This is the left half of a desk clock's movement case; it meets the right half at the mid-plane, fits a column cover 23.2 mm wide inside, and is clamped by caps 12.4 mm from the mid-plane. Measured rearward and up from the shaft axis in mm, it holds 1.2 pivots of the rotor (−12.0, 30.3) and third wheel (7.2, 11.5), the idler's 2.0 pivot (14, 0), a drum's journal on the axis, 13.2 long and tapering from 6.1 to 5.8, a 2.4 sliding rod (−4.5, 13.2) and its return leaf's screw (22, 13.2). It also seats a bearing plate, a stator, an 11.6 × 28 circuit board, two sprung contacts, and half of a 34.2 × 61.5 D cell lying front to rear 34 below the axis, whose cover twists in on two 14 wide lugs, 41 across; the drum weighs 0.7 N, centred 59.5 out, and 50,000 are needed yearly.

So many parts need places relative to one another that I mould them all into one ABS piece. Every hole and post runs along the pull, so the tool needs no slides. Walls are 1.8 mm with 1 degree of draft.

The drum overhangs, so its journal gets an 11 mm boss reaching 21.8 mm from the mid-plane, braced by four ribs. The boss's bore tapers with the journal and keeps 0.12 mm of play along its length.

Pivot holes have coned mouths that lead the wheels in. Pointed posts do the same for plate and stator. Two 1.5 mm holes let jig pins hold the hour wheel and idler in time during assembly.

The half barrel has a 34.8 mm bore, 0.6 mm over the largest cell, with a cone at its mouth. A filled quarter of the bayonet groove stops the cover's lugs both ways. Flared slots take the contacts' ears.

The part in CadQuery (millimetres):

```python
"""Left housing."""

import cadquery as cq
from math import copysign, cos, radians, sin, tan

BASE_T = 19
FOOT_H = 2
FOOT_SINK = 1
BASE_TOP = FOOT_H - FOOT_SINK + BASE_T
COLUMN_W = 26
COLUMN_H = 116.4
SHEET = 0.6
CAP_PLAY = 0.2  # a side, so that the painted caps slip over the painted cover, which springs onto the housing
COVER_INSET = SHEET + CAP_PLAY
PAD_D, PAD_FACE = 4.4, COLUMN_W / 2 - SHEET  # the caps are screwed down on pads of the housing, the front ones through slots in the cover
COLUMN_TOP = BASE_TOP + COLUMN_H
CAP_SCREW_H = 6.4
CAP_SCREW_Y = (-26, 19)
COVER_SCREW_Z = 72.4
CAP_SCREW_Z = (BASE_TOP + CAP_SCREW_H, COLUMN_TOP - CAP_SCREW_H)
SCREW_D = 2.6
PILOT = 2.05
SMALL_PILOT = 1.6
AXIS_Z = 80
WALL, DRAFT, PIN_DRAFT = 1.8, 1, 0.6
LEAD_IN, POINT = 0.5, 0.3  # cones at the mouths of the bearings, and points on the pegs
SIDE = COLUMN_W / 2 - COVER_INSET - SHEET
INSIDE, THRUST = SIDE - WALL, 8.6  # inner wall and the faces of its bearings
CASE_FRONT, CASE_REAR, CASE_BOTTOM, CASE_TOP, BOX_REAR, BOX_TOP = -29.5, 28.3, -56, 52.4, 51.3, 12.3
BOSS_D, BOSS_END, RIB_R, RIB_T, SCREW_BOSS_END = 11, 21.8, 11.4, 1.4, 4
BARREL_Y, BARREL_R, BARREL_FRONT, EAR_FRONT, EAR_H = -34, 19.2, -17, -18.6, 24.4
RING_R, RING_FRONT, RING_REAR, MOUTH_R = 22.5, 45, 51.8, 19.5
PILLARS = [(-21.5, 6), (0, 44.4), (34, -6)]
CAP_SCREWS = [(y, z - AXIS_Z) for y in CAP_SCREW_Y for z in CAP_SCREW_Z]
SIDE_SCREWS = CAP_SCREWS + [(CAP_SCREW_Y[0], COVER_SCREW_Z - AXIS_Z)]
LUG_W = 14
CONTACT_T = 0.3
CONTACT_H = 7
SPRING_CONTACT_AT, RETURN_CONTACT_AT = (-18.5, -14), (43.5, -1.3)
EAR_SLOT_W, EAR_SLOT_DEEP, EAR_FLARE = CONTACT_T + 0.06, 3, 0.8
ROD_AT = (-4.5, 13.2)
ROD_D = 2.4
POST_AT, POST_D, POST_END, CATCH_POST_END = (22, ROD_AT[1]), 4.8, 19.2, 20
LEAF_PIPS, LEAF_PIP_D = (-3.4, 3.4), 1.2  # a pip on each side of the screw aims the leaf
ROTOR_MESH, SECONDS_MESH, THIRD_MESH, CENTRE_MESH = (12, 48, 0.3), (8, 60, 0.3), (8, 64, 0.3), (8, 60, 0.4)
IDLER_MESH = (14, 56, 0.4)
IDLER_PIVOT_D = 2
PIVOT_D = 1.2
PIVOT_L = 2.1
PIVOT_PLAY = 0.09
TIMING_D, HOUR_TIMING, IDLER_TIMING = 1.5, (6.4, -6.4), (7, 0)  # holes for the jig's pins, from each wheel's axis
JOURNAL_D = 6.1
JOURNAL_PLAY = 0.12
PLATE_Z, PLATE_T, PLATE_POSTS, PEG_D = 1.3, 1.6, [(-23.5, 30.5), (11, 40), (19.5, 15)], 1.6
PEG_END = PLATE_Z + PLATE_T + 3.2
PLATE_SEAT_D = 2.2


def next_arbor(at, mesh, angle):
    reach = (mesh[0] + mesh[1]) * mesh[2] / 2
    return at[0] + reach * cos(radians(angle)), at[1] + reach * sin(radians(angle))


IDLER_AT, THIRD_AT = next_arbor((0, 0), IDLER_MESH, 0), next_arbor((0, 0), CENTRE_MESH, 58)
SECONDS_AT = next_arbor(THIRD_AT, THIRD_MESH, 100)
INTERMEDIATE_AT = next_arbor(SECONDS_AT, SECONDS_MESH, 150)
ROTOR_AT = next_arbor(INTERMEDIATE_AT, ROTOR_MESH, 160)
LAMINATIONS, LAMINATION_T = 3, 0.5  # the stator is a stack of insulated electrical steel
STATOR_T = LAMINATIONS * LAMINATION_T
STATOR_Z = -4.8
LEG_W = 4.8
LEG_GAP = 2.6
YOKE_X = 20
LEG_Y = (LEG_GAP + LEG_W) / 2
STATOR_HOLES = [(-5.2, -LEG_Y), (-5.2, LEG_Y), (YOKE_X + LEG_W / 2, -2)]  # the yoke's is off centre, so no lamination fits upside down
STATOR_PEGS = [(ROTOR_AT[0] + x, ROTOR_AT[1] + y) for x, y in STATOR_HOLES]
BOARD_AT = (19.7, 32.3)
BOARD_Z = -6
BOARD_HOLES = [(0, -11), (0, 11)]
BOARD_POSTS = [(BOARD_AT[0] + x, BOARD_AT[1] + y) for x, y in BOARD_HOLES]


def drafted(profile, height, draft=DRAFT):
    """Extrude a profile with draft on its sides; extrude takes the length along the slope."""
    return profile.extrude(height / cos(radians(draft)), taper=draft)


def placed(shape, places):
    """Copies of a shape at several places."""
    return cq.Workplane("XY").pushPoints(places).eachpoint(lambda loc: shape.val().moved(loc), True)


def turned(*profile):
    """A round solid about z from points (radius, z)."""
    return cq.Workplane("XZ").polyline(profile).close().revolve(360, (0, 0, 0), (0, 1, 0))


def pin(d, root, tip, draft=PIN_DRAFT):
    """A post or core pin along z, d across at its tip and wider at its root."""
    return turned((0, root), (d / 2 + abs(tip - root) * tan(radians(draft)), root), (d / 2, tip), (0, tip))


def rod(d, start, end):
    return pin(d, start, end, 0)


def pointed(d, root, tip, point=POINT):
    """A pivot or peg along z with a pointed tip."""
    return turned((0, root), (d / 2, root), (d / 2, tip - copysign(point, tip - root)), (d / 2 - point, tip), (0, tip))


def funnel(d, mouth, floor):
    """A blind hole along z with a cone at its mouth."""
    return turned((0, mouth), (d / 2 + LEAD_IN, mouth), (d / 2, mouth + copysign(LEAD_IN, floor - mouth)), (d / 2, floor), (0, floor))


def barrel_step(r, front, rear, height=None):
    """Half a length of the battery barrel, with draft on its ends; height gives it flats above and below."""
    block = cq.Workplane("XY", origin=((front + rear) / 2, BARREL_Y, 0)).rect(rear - front, height or 3 * r)
    end = cq.Plane(origin=(front - 1, BARREL_Y, 0), xDir=(0, 0, -1), normal=(1, 0, 0))
    return drafted(block, r + 1).intersect(cq.Workplane(end).circle(r).extrude(rear - front + 2))


def housing_form(inset):
    """Case, barrel and rear ring of a housing half, inset from their outside."""
    front, rear, bottom, top = CASE_FRONT + inset, CASE_REAR - inset, CASE_BOTTOM + inset, CASE_TOP - inset
    box = [(rear, BARREL_Y), (BOX_REAR - inset, BARREL_Y), (BOX_REAR - inset, BOX_TOP - inset), (rear, BOX_TOP - inset)]
    outline = cq.Workplane("XY").polyline([(front, top), (front, bottom), (rear, bottom), *box, (rear, top)]).close()
    return (
        drafted(outline, SIDE - inset)
        .faces(">Z")
        .edges()
        .fillet(1)
        .union(barrel_step(BARREL_R - inset, BARREL_FRONT + inset, RING_REAR - 2 * WALL))
        .union(barrel_step(RING_R - inset, RING_FRONT + inset, RING_REAR - inset))
    )


def cell_lead_in():
    """The cone that guides the cell from the mouth into the barrel."""
    bore, rise = BARREL_R - WALL, MOUTH_R + 0.2 - (BARREL_R - WALL)
    cone = turned((0, -1), (bore - 1, -1), (bore + rise, rise), (0, rise))
    return cone.rotate((0, 0, 0), (0, 1, 0), 90).translate((RING_FRONT, BARREL_Y, 0))


def housing_half(post_end):
    """What both halves share, built toward +z."""
    wall = INSIDE + WALL / 2
    ear = (
        barrel_step(BARREL_R, EAR_FRONT, BARREL_FRONT + 1, EAR_H)
        .faces("<X")
        .edges()
        .filter(lambda e: e.Center().z > 1)
        .fillet(0.9)
        .union(barrel_step(13.4, EAR_FRONT - 0.3, BARREL_FRONT, 6.4))
    )
    rib = drafted(cq.Workplane("XY", origin=(0, 0, SIDE)).rect(2 * RIB_R, RIB_T), BOSS_END - SIDE).intersect(
        turned((0, SIDE), (RIB_R - 0.1, SIDE), (BOSS_D / 2 - 1, BOSS_END), (0, BOSS_END))
    )
    half = housing_form(0).union(ear).cut(housing_form(WALL))

    # bayonet mouth with gaps for the cover's lugs
    groove = barrel_step(RING_R - WALL, RING_REAR - 2 * WALL, RING_REAR + 1)
    half = (
        half.cut(barrel_step(MOUTH_R, RING_REAR - 2 * WALL, RING_REAR + 1))
        .cut(cell_lead_in())
        .cut(groove.intersect(cq.Workplane("XY").box(200, 200, LUG_W + 0.6)))
    )

    # shaft boss with four ribs, rod guide and leaf post
    half = (
        half.union(pin(BOSS_D, wall, BOSS_END, DRAFT))
        .union(rib)
        .union(rib.rotate((0, 0, 0), (0, 0, 1), 90))
        .union(rod(BOSS_D - 1.5, THRUST, wall))
        .cut(pin(journal_d(BOSS_END) + JOURNAL_PLAY, THRUST, BOSS_END))
    )
    half = half.union(placed(pin(POST_D, wall, POST_END), [ROD_AT]))
    half = half.cut(placed(pin(ROD_D + 0.15, INSIDE - 1, POST_END), [ROD_AT]))
    pips = [(POST_AT[0] + x, POST_AT[1]) for x in LEAF_PIPS]
    half = half.union(placed(pin(2.6, wall, post_end), pips))
    half = half.union(placed(rod(LEAF_PIP_D, post_end, post_end + 0.8), pips))
    half = half.union(placed(pin(POST_D, wall, post_end), [POST_AT]))
    half = half.cut(placed(pin(SMALL_PILOT - 0.15, post_end, SIDE), [POST_AT]))

    # bosses for the screws of caps and cover, and the caps' pads with a lead-in
    half = half.union(housing_form(WALL / 3).intersect(placed(pin(2 * SCREW_D, wall, SCREW_BOSS_END), SIDE_SCREWS)))
    half = half.union(placed(pointed(PAD_D, wall, PAD_FACE, CAP_PLAY), CAP_SCREWS))
    half = half.cut(placed(pin(PILOT - 0.1, PAD_FACE, SCREW_BOSS_END), SIDE_SCREWS))

    # shelf over the cell, and flared slots for the contacts' ears
    shelf_l = RETURN_CONTACT_AT[0] - BARREL_FRONT - 5
    shelf = (
        cq.Workplane("XY", origin=(BARREL_FRONT + 2 + shelf_l / 2, BARREL_Y + BARREL_R - 0.8, wall))
        .transformed(rotate=(180, 0, 0))
        .rect(shelf_l, 1.5)
    )
    half = half.union(drafted(shelf, wall, PIN_DRAFT))
    ears = [(x + CONTACT_T / 2, y + CONTACT_H / 2, INSIDE - EAR_SLOT_DEEP) for x, y in (SPRING_CONTACT_AT, RETURN_CONTACT_AT)]
    return half.union(placed(ear_block(), ears))


def ear_block():
    """A block with a flared slot for a contact's ear, its mouth at z = 0."""
    block = drafted(cq.Workplane("XY").rect(4, CONTACT_H + 3.6), EAR_SLOT_DEEP + WALL / 2, -PIN_DRAFT)
    slot = cq.Workplane("XY").rect(EAR_SLOT_W, CONTACT_H + 0.1).extrude(EAR_SLOT_DEEP)
    return (
        block.cut(slot)
        .faces("<Z")
        .edges(cq.selectors.BoxSelector((-1, -4, -1), (1, 4, 1)))
        .chamfer(EAR_FLARE)
    )


def add_bearings(body, places, side, d=PIVOT_D, face=THRUST):
    """Bosses with a cone at the mouth; the pivot's tip bears on the floor."""
    body = body.union(placed(rod(d + 2.2, side * face, side * (face + SIDE - THRUST)), places))
    return body.cut(placed(funnel(d + PIVOT_PLAY, side * face, side * (face + PIVOT_L)), places))


def journal_d(z):
    return JOURNAL_D - 2 * (z - THRUST) * tan(radians(PIN_DRAFT))


wall = -INSIDE - WALL / 2

# a filled quarter of the bayonet groove stops the cover both ways
stop = (
    cq.Workplane("XY", origin=(RING_REAR - RING_R, BARREL_Y - LUG_W / 2 - RING_R, LUG_W / 2 + 0.3))
    .box(RING_R, RING_R, RING_R, centered=False)
    .intersect(barrel_step(RING_R - WALL / 2, RING_FRONT + WALL / 2, RING_REAR - WALL / 2))
    .cut(barrel_step(MOUTH_R, RING_FRONT - 1, RING_REAR + 1))
)
half = housing_half(CATCH_POST_END).union(stop).mirror("XY")

# bearings, timing holes, pillars, and posts for plate, stator and board
half = add_bearings(half, [ROTOR_AT], -1)
half = add_bearings(half, [THIRD_AT], -1, face=INSIDE)  # these two stand outside the wall, clear of the hour wheel's rim
half = add_bearings(half, [IDLER_AT], -1, IDLER_PIVOT_D, INSIDE)
timing_holes = [HOUR_TIMING, (IDLER_AT[0] + IDLER_TIMING[0], IDLER_AT[1] + IDLER_TIMING[1])]
half = half.cut(placed(rod(TIMING_D, -SIDE - 1, -INSIDE + 1), timing_holes))

half = half.union(placed(pin(2 * SCREW_D, wall, 0), PILLARS))
half = half.cut(placed(pin(PILOT - 0.1, 0, -INSIDE), PILLARS))

half = half.union(placed(pin(3.2, wall, PLATE_Z), PLATE_POSTS))
half = half.union(placed(pointed(PLATE_SEAT_D, PLATE_Z, PLATE_Z + PLATE_T), PLATE_POSTS))
half = half.union(placed(pointed(PEG_D, PLATE_Z, PEG_END), PLATE_POSTS))

half = half.union(placed(pin(3.2, wall, STATOR_Z), STATOR_PEGS))
half = half.union(placed(pointed(PEG_D, STATOR_Z, STATOR_Z + STATOR_T + 1.6), STATOR_PEGS))

half = half.union(placed(pin(4.2, wall, BOARD_Z), BOARD_POSTS))
half = half.cut(placed(pin(SMALL_PILOT - 0.1, BOARD_Z, BOARD_Z - 4.6), BOARD_POSTS))

result = half
```
